The underside of a bench's backrest needs a covering, to hide the bare plywood and keep dust and splinters in. The board measures 923 × 288 mm with 27 mm corners, and its lower edge is rounded to 8 mm.

The vinyl border of the upholstery is folded under the board, over your piece, and reaches 19 mm in from the board's edge. Its staples sit 13 mm in. Measured from the board's centre, four 10 mm holes for threaded inserts lie at x = −360.5 and 309.5, y = ±32. A steel carrier is screwed up against this face there, so the covering must lie flat. Yearly need: 2,000.

This piece is only pressed flat between the board and the steel carrier, so plain cloth, 1 mm thick, is enough.

It measures 907 × 272 mm with 19 mm corners. That is exactly the flat part of the board's underside, so the cloth stops where the rounded edge begins and makes no ridge on the curve. Its edge is still a 1 mm step under the vinyl, but on the underside, where it can show only from behind or below.

Its edge lies 8 mm in from the board's, and the folded border reaches 19 mm in. The two overlap by 11 mm, with the staples inside that band. One row of staples therefore holds both, and the cut edge of the cloth is hidden and cannot fray.

Four 10 mm holes match those in the board, so the screws do not catch and twist the cloth. A steel-rule die cuts outline and holes in one stroke, and costs little for a flat shape.

CAD program (CadQuery, mm):

```python
"""Back backing."""

import cadquery as cq

PAD_WIDTH = 290
PAD_CORNER = 28
BACK_GAP, BACK_LENGTH = 35, 925  # the pad begins so far from the hinge
VINYL = 1
BOARD_EDGE = 8
BACK_SCREWS, PAD_SCREW_Y = (137, 807), 32  # from the hinge
TNUT_D = 10
SIDES = (-1, 1)
BACK_HOLES = [(x - BACK_GAP - BACK_LENGTH / 2, side * PAD_SCREW_Y) for x in BACK_SCREWS for side in SIDES]  # from the pad's centre

inset = VINYL + BOARD_EDGE

result = (
    cq.Workplane("XY")
    .rect(BACK_LENGTH - 2 * inset, PAD_WIDTH - 2 * inset)
    .extrude(VINYL)
    .edges("|Z")
    .fillet(PAD_CORNER - inset)
    .faces(">Z")
    .workplane(origin=(0, 0, 0))
    .pushPoints(BACK_HOLES)
    .hole(TNUT_D)
)
```
